The cross wall in a mini drill press's column keeps its two sides square, while the sliding head and the feed arm work through it. Heights are from the table top, widths from the centreline. The sides' inner faces are 36 mm apart, with upright slots 12 x 3 mm centred at heights 18 and 87 mm. The table has a crosswise slot 10 x 3 mm on the centreline; the cap, at 105 mm, has one 12 x 3 mm. The head's tail is 21 mm wide. Together with the feed arm it sweeps heights from 39 to 83 mm, and it enters from the front 9 mm higher during assembly. One goes in each press: 5,000 a year.

Squareness and a large opening pull against each other, so I make a closed frame rather than two loose crosspieces. It is laser-cut from 3 mm plywood, 36 mm wide between shoulders and 105 mm high.

The window is 22 mm wide, which gives the 21 mm tail 0.5 mm on each side and leaves 7 mm uprights. It is 85 mm high, from 10 to 95 mm above the table. The top edge follows from assembly: the head comes in at up to 92 mm, and a window that only suited the working stroke would block it. Its corners have a 2.5 mm radius.

Six tabs hold the frame: two 12.2 mm wide on each side, one of 12.2 mm at the top and one of 10.2 mm at the bottom. Each is 0.2 mm longer than its slot and has slit spring fingers at its ends, so it presses in without glue.

The part in build123d (millimetres):

```python
"""Column web. y = 0 is its mid-height, 52.5 mm above the table top, and +y points up to the cap."""

from build123d import *

PLY = 3  # sanded laser ply; each batch is measured, and the slots are cut to its thickness
TAB_M = 10
TAB_L = 12
TAB_GRIP = 0.2  # a tab is so much longer than its slot
TAB_LEAD = 0.3
FINGER = 2.2  # width of the spring finger at each end of a tab
SLIT, SLIT_ROOT, SLIT_FOOT = 0.2, 2, 2.5
COLUMN_W = 42
COLUMN_H = 105
WEB_TAB_PITCH = 69
WINDOW_W, WINDOW_H, WINDOW_R = 22, 85, 2.5
BOTH = (-1, 1)


def tab(width):
    """A tab that stands on y = 0, with a lead-in at both corners."""
    with BuildSketch() as sketch:
        Rectangle(width + TAB_GRIP, PLY, align=(Align.CENTER, Align.MIN))
        chamfer(sketch.vertices().group_by(Axis.Y)[-1], TAB_LEAD)
    return sketch.sketch


def slits(width):
    """Two L-shaped cuts that make spring fingers of a tab's ends."""
    with BuildSketch() as sketch:
        with Locations((width / 2 - FINGER - SLIT / 2, -SLIT_ROOT - SLIT / 2)):
            Rectangle(SLIT, SLIT_ROOT + PLY + SLIT, align=Align.MIN)
            Rectangle(SLIT_FOOT, SLIT, align=Align.MIN)
        mirror(about=Plane.YZ)
    return sketch.sketch


width = COLUMN_W - 2 * PLY
with BuildPart() as web:
    with BuildSketch():
        Rectangle(width, COLUMN_H)
        RectangleRounded(WINDOW_W, WINDOW_H, WINDOW_R, mode=Mode.SUBTRACT)
        with Locations(*[Location((s * width / 2, t * WEB_TAB_PITCH / 2), -90 * s) for s in BOTH for t in BOTH], Location((0, COLUMN_H / 2))):
            add(tab(TAB_L))
            add(slits(TAB_L), mode=Mode.SUBTRACT)
        with Locations(Location((0, -COLUMN_H / 2), 180)):
            add(tab(TAB_M))
            add(slits(TAB_M), mode=Mode.SUBTRACT)
    extrude(amount=PLY)

result = web.part
```
